This piece is the middle of a servo motor's body. It holds the wound stator, takes its torque and passes its heat to the air. Lengths run rearward from its front face, and the cable side is toward -y.

- Stator: 56.09 mm outside and 42 long, starting at 7 mm. A notch 2.1 wide and 1.1 deep runs along its rim on the cable side and must set its angle.
- Torque: 3.05 N m peak, with the body at up to 100 °C.
- Front neighbour: spigot 55.46 across, 3.5 long, with an O-ring. Rear neighbour: the same, 55.96 across, its joint face at 56 mm.
- Four M3 screws pass right through at (±16.5, ±26.5).
- Frame 60 mm square. M5 screw heads of 8.5 mm, at (±24.75, ±24.75), need a straight way in from behind.
- A sealed cable cover lies on the cable side from 46 mm rearward.
- 20,000 a year.

Everything outside the bore runs straight along the axis: the square, the corner ways for the M5 screws and the four screw holes. An extrusion gives all of it in 6063-T6, and only the ends, the bore and one cross hole are machined.

The bore is 55.5 mm for the first 7 mm, then 56. The 0.25 mm step stops the stator, which is shrunk in with 0.09 mm of interference. At 100 °C about 0.04 mm remains. With a 2 mm wall that is 50 MPa of hoop stress and 3.6 MPa on the stack, enough for about 110 N m at a friction of 0.15.

A 2 mm cross hole at 48 mm takes a pin for the notch. The cable cover hides and seals it. Corner reliefs of radius 5 still leave 2 mm of wall, and the outside is painted black to radiate heat.

CAD program (CadQuery, mm):

```python
"""Stator housing. z = 0 is its front face; the _AT stations and the pin's at count from the motor's mounting face, 12 mm ahead of it."""

from math import cos, radians
import cadquery as cq

DOWEL_FIT = 0.02
LEAD_IN = 0.4
FRAME = 60
BOLT_CIRCLE = 70
HOUSING_AT = 12
REAR_AT = 68
HOUSING_L = REAR_AT - HOUSING_AT
RELIEF_R, EDGE_R = 5, 1.5
RELIEF = BOLT_CIRCLE / 2 * cos(radians(45)) - RELIEF_R
TIE_X = 16.5
TIE_Y = 26.5
TIE_HOLE = 3.5
FRONT_REGISTER = 55.5
STATOR_D = 56
STACK_AT = 19
STATOR_PIN_AT, STATOR_PIN_D = 60, 2  # under the cable cover; the notch in the stator's rim runs on it


def four(x, y):
    return [(x, y), (-x, y), (-x, -y), (x, -y)]


def body():
    """The square with its corner reliefs."""
    return (
        cq.Workplane("XY")
        .rect(FRAME, 2 * RELIEF)
        .extrude(HOUSING_L)
        .union(cq.Workplane("XY").rect(2 * RELIEF, FRAME).extrude(HOUSING_L))
        .edges("|Z exc (>X or <X or >Y or <Y)")
        .fillet(RELIEF_R)
        .edges("|Z and (>X or <X or >Y or <Y)")
        .fillet(EDGE_R)
    )


front, rear, shoulder = FRONT_REGISTER / 2, STATOR_D / 2, STACK_AT - HOUSING_AT
bore = [(front + LEAD_IN, 0), (front, LEAD_IN), (front, shoulder), (rear, shoulder), (rear, HOUSING_L - LEAD_IN), (rear + LEAD_IN, HOUSING_L)]
bore = cq.Workplane("XZ").polyline([(0, 0), *bore, (0, HOUSING_L)]).close().revolve(360, (0, 0), (0, 1))
pin_hole = (
    cq.Workplane("XZ", origin=(0, 0, STATOR_PIN_AT - HOUSING_AT))
    .circle((STATOR_PIN_D - DOWEL_FIT) / 2)
    .extrude(FRAME / 2)
)
tie_holes = cq.Workplane("XY").pushPoints(four(TIE_X, TIE_Y)).circle(TIE_HOLE / 2).extrude(HOUSING_L)

result = body().cut(bore).cut(tie_holes).cut(pin_hole)
```
